- A safeguard in a glued table joint: it keeps a round tenon in the leg should the tenon's glue fail. The glue carries the working load, so no load is rated here.
- Datum: the leg's outer face. The hole in the leg is 6.1 mm wide and 49 mm deep.
- The tenon, 15.9 mm thick, crosses that hole between 16 and 32 mm deep. The hole through it is 5.9 mm.
- Driven in by hammer, with glue in the leg.
- The outer end stays visible on a dark, polished mahogany leg.
- 960 a year.

The peg needs support on both sides of the tenon. I make it 48 mm long, so 16 mm sits in the leg before the tenon and 16 mm after it, with 1 mm free at the bottom of the hole.

A 6 mm diameter suits both holes: 0.1 mm of room for glue in the leg, and 0.1 mm of interference in the tenon. To find the tighter hole, the last 3 mm tapers to 4 mm.

Mahogany lets the visible end take the same stain as the leg. The peg is cut from dowel rod and only its point is turned. The outer end is left square to finish flush with the leg.

The part in CadQuery (millimetres):

```python
"""Peg."""

import cadquery as cq

PEG_D = 6
PEG_L = 48
PEG_POINT = (1, 3)

r, (taken, long) = PEG_D / 2, PEG_POINT

result = (
    cq.Workplane("XZ")
    .polyline([(0, 0), (r, 0), (r, long - PEG_L), (r - taken, -PEG_L), (0, -PEG_L)])
    .close()
    .revolve(360, (0, 0, 0), (0, 1, 0))
)
```
